A screw jack and the guide column beside it must stand parallel, within 0.1 mm a metre, on a welded steel bed that is not flat. This part carries both at each of four corners; opposite hands are needed. From the jack's axis, its foot takes four M10 screws at x -65 and 30, y ±52 mm, and a 42 mm tube hangs down through the middle. The column's guide stands at y 130 mm, with a 62 mm spigot and four M8 screws on an 84 mm circle. A side wall rises at x 112 mm. The bed ends at y 190 mm and, beyond y 50 mm, at x -80 mm; the rubber edging of a cable window in it reaches to x -70, y -80 mm. The jack presses down with up to 12 kN; the column adds a side force of 1 kN, 262 mm up. Needed: 200 a year.

The bed can't be machined cheaply, so the plate brings its own true faces. It is laser-cut from thicker S355, faced on both sides to 12 mm, then bored and drilled.

Three pairs of M10 screws level it, one pushing and one pulling in each pair, spread to the plate's ends. Epoxy then fills the gap below. The plate measures 156 x 282 mm, but the jack stands off its middle, and 12 mm of steel spreads the load little. Under the jack's foot alone, 121 x 128 mm less the 46 mm hole, 12 kN presses on the resin with about 0.9 MPa, of the 120 MPa that it bears.

The guide's bore is a 62 mm H7 fit that sets its place. The jack's tube passes a 46 mm hole with room to spare. Both faces are finished alike and the bore has a lead-in from either side, so the plate can be turned over, and one piece serves both hands. Zinc plating protects it.

The model, in CadQuery:

```python
"""Sole plate. Either face may lie on top, so that one piece serves all four corners."""

import cadquery as cq

LEAD_IN = 0.5
JACK_Y = 350
COLUMN_Y = 480
JACK_FEET, JACK_TUBE = [(x, y) for x in (-65, 30) for y in (-52, 52)], 42
SOLE_T = 12
SOLE_X = 78
SOLE_Y = (-92, 190)
SOLE_CORNER = 25  # cut off beside the bed's cable window
SOLE_ROOM = 4
SOLE_PUSH = [(12, -78), (-65, 153), (65, 153)]
SOLE_PULL = [(36, -78), (-65, 175), (65, 175)]
GUIDE_D = 62
GUIDE_CIRCLE = 84
FREE = {3: 3.4, 4: 4.5, 5: 5.5, 6: 6.6, 8: 9, 10: 11, 12: 13.5, 16: 17.5}  # clearance holes

GUIDE_SPOT = (0, COLUMN_Y - JACK_Y)
SOLE_OUTLINE = [(-SOLE_X, SOLE_Y[1]), (-SOLE_X, SOLE_Y[0] + SOLE_CORNER), (SOLE_CORNER - SOLE_X, SOLE_Y[0]), (SOLE_X, SOLE_Y[0]), (SOLE_X, SOLE_Y[1])]

sole = (
    cq.Workplane("XY")
    .workplane(offset=-SOLE_T / 2)
    .polyline(SOLE_OUTLINE)
    .close()
    .extrude(SOLE_T)
    .edges("|Z")
    .fillet(8)
)

sole = (
    sole.faces(">Z")
    .workplane(origin=(0, 0, 0))
    .pushPoints([(0, 0)])
    .hole(JACK_TUBE + SOLE_ROOM)
    .pushPoints(SOLE_PULL)
    .hole(FREE[10])
    .pushPoints(SOLE_PUSH + JACK_FEET)
    .hole(10)
)

# The guide's bore, with a bolt circle that straddles the axes.
sole = (
    sole.faces(">Z")
    .workplane(origin=(*GUIDE_SPOT, 0))
    .hole(GUIDE_D)
    .polarArray(GUIDE_CIRCLE / 2, 45, 360, 4)
    .hole(8)
)

# A lead-in at both ends of the guide's bore, which is the largest hole.
result = sole.edges(cq.selectors.RadiusNthSelector(-1)).chamfer(LEAD_IN)
```
